An emergency hand pump sends oil up out of a flat manifold face through one 5 mm port. It has to go back down through a second port, 27 mm to the side, and never return. Your part sits on that face and holds the check valve between them. It sees 78 bar.

Take the midpoint between the ports as datum. You have 22 mm behind it, 93 mm ahead and 50 mm to each side. The manifold already has a 13 mm O-ring recess round each port.

The check uses stock pieces: an 8 mm ball, a pressed seat ring 8 mm across and 5 long with a 5.5 mm bore, a spring 7.5 mm across and 16.6 long when fitted, and an M10 x 1 plug. Closing plugs are M8 x 1 taper. We build 300 a year.

The oil needs a loop with a check in it, and straight drillings in a plate do that without tooling. The plate is milled from 6061, 100 x 80 x 19 mm.

Two galleries run lengthwise at mid-height, one over each port. A 5 mm cross drilling joins them 77 mm ahead of the ports. Oil goes forward in one and comes back in the other, so it meets the seat from the front, lifts the ball toward the rear end and drops into the second port. The whole check then goes in from that end, behind its M10 plug.

The 19 mm thickness leaves 4.5 mm of metal above and below the M10 threads. The other gallery has an M10 plug too, and M8 taper plugs close the remaining two drillings.

The O-ring recesses try to lift the plate with 2 x 133 mm² x 7.8 MPa = 2.1 kN. Nine M6 screws, on a 33 x 25 mm grid that misses the galleries, hold it down easily.

CAD program (CadQuery, mm):

```python
"""Valve plate. The origin is the middle of its underside, 35 mm ahead of the midpoint between the ports; x points ahead and z up."""

import math
import cadquery as cq

FRONT = (1, 0, 0)
REAR = (-1, 0, 0)
FAR = (0, 1, 0)
UP = (0, 0, 1)
DRILL_POINT = 140  # included angle of a drill's point
M6_CLEAR = 6.6
EDGE_BREAK = 0.4  # chamfer round the top and bottom faces


# A cut is (kind, diameter, depth); its kind is drill, flat, ream or tap.
def drill(d, depth):
    return [("drill", d, depth)]


def flat(d, depth):
    return [("flat", d, depth)]


def tapped(d, depth, drilled, pitch):
    return [("tap", d, depth), ("drill", d - pitch, drilled)]


def drillings(holes):
    """What the tools take out of each hole; threads are plain, at the major diameter."""
    solids = []
    for at, way, cuts in holes:
        z = -1
        corners = [(0, z)]
        for (kind, d, depth), inner in zip(cuts, [c[1] for c in cuts[1:]] + [0]):
            corners += [(d / 2, z), (d / 2, depth)]
            z = depth
            if kind == "drill":
                z += (d - inner) / 2 / math.tan(math.radians(DRILL_POINT / 2))
        corners.append((0, z))
        tool = (
            cq.Workplane("XZ")
            .polyline(corners)
            .close()
            .revolve(360, (0, 0), (0, 1))
            .rotate((0, 0, 0), (0, 0, 1), 37)
        )
        solids.append(tool.val().moved(cq.Location(cq.Plane(origin=at, normal=way))))
    return solids


VALVE_HEAD = 6
CHECK_SEAT = 5.5
CHECK_SEAT_Z = -23
CHECK_SEAT_OD = 8
SEAT_L = 5
BALL_ROOM_D = 9
CHECK_FLOOR = VALVE_HEAD - CHECK_SEAT_Z


def seat_pocket(d, floor):
    return [("ream", d, floor + SEAT_L - 0.7)] + flat(d - 0.3, floor + SEAT_L)


CHECK_ROOM = flat(BALL_ROOM_D, CHECK_FLOOR) + seat_pocket(CHECK_SEAT_OD, CHECK_FLOOR)
SELECTOR_X = 60
RISER_Y = 13.5
VALVE_PLATE_X, VALVE_PLATE_L, VALVE_PLATE_W, VALVE_PLATE_T, VALVE_PLATE_R = 95, 100, 80, 19, 1
VALVE_PLATE_SCREWS = [(x, y) for x in (-33, 0, 33) for y in (-25, 0, 25)]
RISER_X, CROSS_X, GALLERY_Z = SELECTOR_X - VALVE_PLATE_X, 42, VALVE_PLATE_T / 2

# A hole is (the mouth, the way into the metal, the cuts from wide to narrow).
VALVE_PLATE_PORTS = [
    ((-VALVE_PLATE_L / 2, -RISER_Y, GALLERY_Z), FRONT, [("tap", 10, 9)] + CHECK_ROOM + drill(CHECK_SEAT, 62)),
    ((-VALVE_PLATE_L / 2, RISER_Y, GALLERY_Z), FRONT, [("tap", 10, 9)] + drill(9, CROSS_X + VALVE_PLATE_L / 2 + 2)),
]
VALVE_PLATE_PLUGS = [
    ((CROSS_X, -VALVE_PLATE_W / 2, GALLERY_Z), FAR, tapped(8, 10, 12, 1) + drill(5, VALVE_PLATE_W / 2 + RISER_Y)),
    ((VALVE_PLATE_L / 2, -RISER_Y, GALLERY_Z), REAR, tapped(8, 10, 12, 1) + drill(CHECK_SEAT, 42)),
]
VALVE_PLATE_HOLES = [
    *VALVE_PLATE_PORTS, *VALVE_PLATE_PLUGS,
    *[((RISER_X, s * RISER_Y, 0), UP, drill(5, GALLERY_Z)) for s in (-1, 1)],
    *[((*p, 0), UP, drill(M6_CLEAR, VALVE_PLATE_T + 1)) for p in VALVE_PLATE_SCREWS],
]

plate = (
    cq.Workplane("XY")
    .box(VALVE_PLATE_L, VALVE_PLATE_W, VALVE_PLATE_T, centered=(True, True, False))
    .edges("|Z")
    .fillet(VALVE_PLATE_R)
    .faces("<Z or >Z")
    .edges()
    .chamfer(EDGE_BREAK)
)

result = cq.Workplane(obj=plate.val().cut(*drillings(VALVE_PLATE_HOLES)).clean())
```
